Water behind this piston rod shuts the gripper of a teaching arm, while the gripper's head turns through 180° about the rod. From the floor of its 12.4 mm bore, a wall with an 8.3 mm hole stands at 26.7 mm and must end the travel after 9 mm, and a hollow spindle bored 4.7 mm runs from 27 to 51 mm. With the jaws open, the crosshead that it drives has a rear lip from 51.4 to 53 mm, with a 2.9 mm hole entered from the side through a 2.3 mm neck, and then a pocket 4.8 mm wide up to 55 mm; the rod pushes with up to 38 N, pulls with a few newtons, seals with an O-ring of 2 mm cord and must leave a port beside the floor open, and 50,000 are made a year.

Because the head turns about it, the rod is round: 4.4 mm in the spindle's 4.7 mm bore. It ends in a 2.6 mm neck and a 4.4 mm knob. The neck snaps sideways into the crosshead's lip, and the knob then pushes, pulls and swivels in the pocket. The neck is the weakest section, and 38 N on 5.3 mm² is 7 MPa, so ABS is enough. It is 1.9 mm long, which leaves the 1.6 mm lip free to turn.

The piston is 12.2 mm across, with a 9.2 mm groove that squeezes the cord by about a fifth. Feet hold its face 0.9 mm off the floor and keep the port open. A second disc of the same diameter ends at 17.7 mm. It steadies the rod in the bore and meets the wall after 9 mm.

The mould parts along the axis, and the gate is on the piston's face, between the feet. There it packs the thickest section first, which could sink under the seal if it were fed through the neck. Its stub stays under 0.5 mm, so it clears the floor; on the knob's end it would jam in the pocket, which leaves the knob less than 0.3 mm of play.

CAD program (CadQuery, mm):

```python
"""Grip rod. Round, so that the head can turn about it; its knob lies in the crosshead."""

import cadquery as cq
from math import asin, atan2, cos, degrees, hypot, radians, sin, tan

WALL = 1.6
JAW_OPENING = 48
MID = (12.4, 15.0)
SEAL_DEPTH = 1.6
SEAL_GROOVE = 2.7
LAND = 1.3
PISTON_PLAY, PISTON_FEET = 0.2, 0.9  # two feet keep the piston off the port
PISTON = PISTON_FEET + SEAL_GROOVE + 2 * LAND
COLLAR_GAP = 0.1
GRIP_FLOOR, GRIP_MOUTH = 9.6, 36.2
GRIP_ROD_D, GRIP_NECK, GRIP_SOCKET = 4.4, 2.6, -4.6  # the rod's knob lies so far behind the crosshead's pins
GRIP_SPARE = 1  # the rod can go on past shut jaws, and takes up the play of all pins
LINK_X = 75
INNER_Y = 26
OUTER_Y = 35
LINK = 26
TAIL = 8.5
ROCKER_AT = (73.2, 3)
ROCKER_BEND = 178
CROSSHEAD_ARM = 12.5
JAW_DROP = 24.3
PAD_X = (4, 41)
TOE_IN = 2.5  # the pads meet at their tips, and lie flat once the pins' play is taken up


def polar(radius, angle, about=(0, 0)):
    return about[0] + radius * cos(radians(angle)), about[1] + radius * sin(radians(angle))


def swung(point, angle, to=(0, 0)):
    return polar(hypot(*point), degrees(atan2(point[1], point[0])) + angle, to)


def spun(profile):
    """A profile of (along, radius), revolved about the x axis."""
    return cq.Workplane("XY").polyline(profile).close().revolve(360, (0, 0, 0), (1, 0, 0))


def span(a, b):
    """The distance from a to b, and its direction."""
    return hypot(b[0] - a[0], b[1] - a[1]), degrees(atan2(b[1] - a[1], b[0] - a[0]))


def link_angle(gap):
    """The gap is taken between the pads' middles."""
    return degrees(asin((gap / 2 - swung((sum(PAD_X) / 2, -JAW_DROP), -TOE_IN)[1] - OUTER_Y) / LINK))


LINK_PINS = [(LINK_X, INNER_Y), (LINK_X, OUTER_Y)]
TAIL_SET = span(LINK_PINS[0], ROCKER_AT)[1] - (link_angle(0) + link_angle(JAW_OPENING)) / 2  # the tail points at the rocker's pivot at mid travel


def rocker_angle(gap):
    return span(ROCKER_AT, polar(TAIL, link_angle(gap) + TAIL_SET, LINK_PINS[0]))[1]


def crosshead_x(gap):
    return ROCKER_AT[0] - (ROCKER_AT[1] + CROSSHEAD_ARM) / tan(radians(rocker_angle(gap) + ROCKER_BEND))


def grip_out(gap):
    return crosshead_x(gap) - crosshead_x(JAW_OPENING)


def piston(size, stop):
    """The piston with its feet and seal groove, and a disc whose back, at stop, ends the stroke against the wall."""
    land, groove, face = (size[0] - PISTON_PLAY) / 2, size[0] / 2 - SEAL_DEPTH, PISTON_FEET
    body = spun([
        (face, 0), (face + 0.15, land - 0.2), (face + 0.35, land), (face + LAND, land),
        (face + LAND, groove), (PISTON - LAND, groove), (PISTON - LAND, land),
        (PISTON - 0.2, land), (PISTON, 2), (PISTON, 0),
    ])
    inner, outer = 1.2, groove - 0.4
    feet = (
        cq.Workplane("XY")
        .pushPoints([((face + 0.3) / 2, side * (inner + outer) / 2) for side in (1, -1)])
        .rect(face + 0.3, outer - inner)
        .extrude(0.8, both=True)
    )
    disc = spun([(stop - WALL - 0.2, 0), (stop - WALL, land), (stop - 0.15, land), (stop, 3), (stop, 0)])
    return body.union(feet).union(disc)


stop = GRIP_MOUTH + COLLAR_GAP - GRIP_FLOOR - grip_out(0) - GRIP_SPARE
knob, r = crosshead_x(JAW_OPENING) + GRIP_SOCKET - GRIP_FLOOR, GRIP_ROD_D / 2
rod = spun([
    (PISTON - 1, 0), (PISTON - 1, r), (knob - 1.9, r), (knob - 1.9, GRIP_NECK / 2),
    (knob, GRIP_NECK / 2), (knob, r), (knob + 1.4, r), (knob + 1.7, r - 0.3), (knob + 1.7, 0),
])

result = piston(MID, stop).union(rod)
```
